A miniature servo needs a cover for its underside that shields the control board and clamps the cable's sleeve. With z = 0 at the base and x, y from the centre, it meets the shell above at z = 8.1, or 6.5 beyond x = 2; that shell is 21.8 × 11 mm at z = 14, leans in 0.55° downward, and sends down a 0.6 mm lip set 0.5 mm inside its outline. The board, 8.8 mm wide with its underside at z = 1.9, hangs on soldered terminals that end at z = 1.5. Above it the motor, 10 mm along x and 8 mm along y, is centred at (4.01, −0.45) and reaches down to z = 2.7. Four 1.2 mm screws with heads 1.8 mm across and 0.5 mm high enter from below at (±9.6, ±4.2), and nothing may stand proud of the base. The sleeve's neck, 4 × 2.2 mm, crosses the −x wall centred at z = 2.9 and must be squeezed to 2 mm. A tongue on the shell above presses it from the top: it is as thick as the wall, 4.6 mm wide at z = 8.1, narrows by 3° a side and ends at z = 3.9. Expect knocks and dust. Yearly need: 100,000.

The cover is a thin tray with screw columns in its corners, moulded in PA6-GF30 so that 0.84 mm walls and a 0.8 mm floor stay stiff. The floor leaves 0.7 mm under the terminals.

The rim is thinned to 0.45 mm over its top 0.75 mm for the lip above, which leaves 0.05 mm of play at the side and 0.15 mm below the lip. That step makes a bent path for dust along the level seam. Where the seam changes height near x = 2, and beside the tongue over the sleeve, the 0.05 mm gap runs straight through the wall, so fine dust can still enter there. Each column has a 1.3 mm hole and a head seat 0.6 mm deep, open to the outside and rounded at 0.95 mm about the screw on its inner side, so the heads end 0.1 mm inside the base.

Four small ledges stop at z = 1.6, 0.3 mm under the board's edges. They catch it in a knock but do not load its solder joints when the case closes. The cable notch reaches down to z = 1.9, the lower half of the squeeze, and its sides lean 3° so that the sleeve drops in. Walls carry 0.55° of draft, and the base edge is rounded at 0.2 mm. A closed head seat would leave a wall only 0.22 mm thick beside the head, and the radius would thin it to 0.15 mm at 0.05 mm above the base, so a hard knock could chip it. The seats therefore take the corners of the base away altogether, and the thinnest wall beside a screw is the 0.52 mm next to its hole. The heads show from the side but lie 0.27 mm inside the walls, and they bear all round on the floor of the seat, 0.6 mm up.

The model, in FreeCAD:

```python
"""Bottom case."""

import FreeCAD as App
import Part
from FreeCAD import Vector
from math import radians, sqrt, tan

LENGTH, WIDTH, HEIGHT, CORNER_R = 21.8, 11, 19.8, 0.8
DRAFT = 0.55  # degrees; the wall leans in downward from SEAM_Z
SEAM_Z = 14
STEP_X, STEP_HIGH_Z, STEP_LOW_Z = 2, 8.1, 6.5  # the lower seam steps down beside the motor
WALL = 0.9
FLOOR = 0.8
RIB = 0.8
LIP, LIP_H, SEAM_PLAY = 0.45, 0.6, 0.05  # rebate of the lower seam
EDGE_R = 0.2
INSIDE_R = 0.3
SCREW_X, SCREW_Y, COLUMN_R = 9.6, 4.2, 1.3
SCREW_HOLE = 1.3
HEAD_SEAT_D = 1.9
HEAD_SEAT_Z = 0.6
SCREWS = [(sx * SCREW_X, sy * SCREW_Y) for sx in (-1, 1) for sy in (-1, 1)]
TIP_GAP = 0.15
BOARD_Z = 1.9
LEDGE_X, LEDGE_Y, LEDGE_GAP = (-6.5, 6.5), 3.9, 0.3  # the gap takes the scatter of motor, board and shells
SLEEVE_Z = 2.9
SLEEVE_NECK = (4, 2.2)
SLEEVE_SQUEEZE = 0.2
NOTCH_W, NOTCH_DRAFT = 4.6, 3
NOTCH_Z = SLEEVE_Z - (SLEEVE_NECK[1] - SLEEVE_SQUEEZE) / 2


def lean(z):
    """How far the case's drafted wall stands in at this height."""
    return abs(z - SEAM_Z) * tan(radians(DRAFT))


def rounded_outline(corners, z):
    """Closed wire through square corners, each given as (x, y, radius)."""
    points = [Vector(x, y, z) for x, y, r in corners]
    arcs = []
    for i, (x, y, r) in enumerate(corners):
        p = points[i]
        u = (points[i - 1] - p).normalize()
        v = (points[(i + 1) % len(points)] - p).normalize()
        arcs.append(Part.Arc(p + u * r, p + (u + v) * (r * (1 - sqrt(0.5))), p + v * r))
    edges = []
    for i, arc in enumerate(arcs):
        edges.append(Part.LineSegment(arcs[i - 1].EndPoint, arc.StartPoint).toShape())
        edges.append(arc.toShape())
    return Part.Wire(edges)


def rounded_rectangle(length, width, radius, x=0, y=0, z=0):
    signs = [(-1, -1), (1, -1), (1, 1), (-1, 1)]
    return rounded_outline([(x + sx * length / 2, y + sy * width / 2, radius) for sx, sy in signs], z)


def case_outline(z, inset=0):
    inset += lean(z)
    return rounded_rectangle(LENGTH - 2 * inset, WIDTH - 2 * inset, max(CORNER_R - inset, 0.3), z=z)


def columns(height, play=0):
    """The screw columns in the corners of the case."""
    size = 4 * COLUMN_R + 2 * play
    solids = []
    for sx in (-1, 1):
        for sy in (-1, 1):
            outline = rounded_rectangle(size, size, COLUMN_R + play, sx * (SCREW_X + COLUMN_R), sy * (SCREW_Y + COLUMN_R))
            solids.append(Part.Face(outline).extrude(Vector(0, 0, height)))
    return Part.Compound(solids)


def lower_room(z):
    """The room for the board and the lower end of the motor."""
    inset = (STEP_HIGH_Z - z) * tan(radians(DRAFT))
    x, y = LENGTH / 2 - WALL - inset, WIDTH / 2 - WALL - inset
    cx, cy = SCREW_X - COLUMN_R - inset, SCREW_Y - COLUMN_R - inset
    r, cr = INSIDE_R - inset, COLUMN_R + inset
    return rounded_outline([
        (x, -cy, r), (x, cy, r), (cx, cy, cr),
        (cx, y, r), (-cx, y, r), (-cx, cy, cr),
        (-x, cy, r), (-x, -cy, r), (-cx, -cy, cr),
        (-cx, -y, r), (cx, -y, r), (cx, -cy, cr),
    ], z)


def above_step(drop=0, play=0):
    """All that lies above the lower seam."""
    high, low, riser = STEP_HIGH_Z - drop, STEP_LOW_Z - drop, STEP_X - play
    side = [(-LENGTH, high), (riser, high), (riser, low), (LENGTH, low), (LENGTH, HEIGHT), (-LENGTH, HEIGHT), (-LENGTH, high)]
    face = Part.Face(Part.makePolygon([Vector(x, -WIDTH, z) for x, z in side]))
    return face.extrude(Vector(0, 2 * WIDTH, 0))


def cable_notch(z, play=0):
    """The notch from the lower seam down to this height."""
    top = NOTCH_W / 2 + play
    low = top - (STEP_HIGH_Z - z) * tan(radians(NOTCH_DRAFT))
    end = [(-top, STEP_HIGH_Z), (-low, z), (low, z), (top, STEP_HIGH_Z), (-top, STEP_HIGH_Z)]
    face = Part.Face(Part.makePolygon([Vector(-SCREW_X, y, h) for y, h in end]))
    return face.extrude(Vector(-LENGTH / 2, 0, 0))


def level_edges(part, z):
    return [e for e in part.Edges if all(abs(v.Z - z) < 1e-3 for v in e.Vertexes)]


bottom = Part.makeLoft([case_outline(SEAM_Z), case_outline(0)], True, True)
bottom = bottom.makeFillet(EDGE_R, level_edges(bottom, 0))
bottom = bottom.cut(above_step(play=SEAM_PLAY))

# rebate, room and cable notch
rebate = Part.Face(case_outline(STEP_HIGH_Z, LIP)).extrude(Vector(0, 0, -STEP_HIGH_Z))
rebate = rebate.common(above_step(LIP_H + TIP_GAP, SEAM_PLAY))
rebate = rebate.cut(columns(SEAM_Z))
bottom = bottom.cut(rebate)
room = Part.makeLoft([lower_room(STEP_HIGH_Z), lower_room(FLOOR)], True, True)
room = room.makeFillet(EDGE_R, level_edges(room, FLOOR))
bottom = bottom.cut(room)
bottom = bottom.cut(cable_notch(NOTCH_Z, SEAM_PLAY))

# ledges that catch the board's edges in a knock; it hangs on its soldered terminals
ledges = []
for s in (-1, 1):
    for x in LEDGE_X:
        corner = Vector(x - RIB / 2, s * (LEDGE_Y + WALL / 2) - WALL / 2, FLOOR)
        ledges.append(Part.makeBox(RIB, WALL, BOARD_Z - LEDGE_GAP - FLOOR, corner))
bottom = bottom.multiFuse(ledges).removeSplitter()

# screw holes with seats for the heads, open to the outside, where a wall would be only 0.22 mm thick
bottom = bottom.cut(columns(HEAD_SEAT_Z, HEAD_SEAT_D / 2 - COLUMN_R))
for x, y in SCREWS:
    bottom = bottom.cut(Part.makeCylinder(SCREW_HOLE / 2, SEAM_Z, Vector(x, y, 0)))

result = bottom.removeSplitter()
Part.show(result)
```
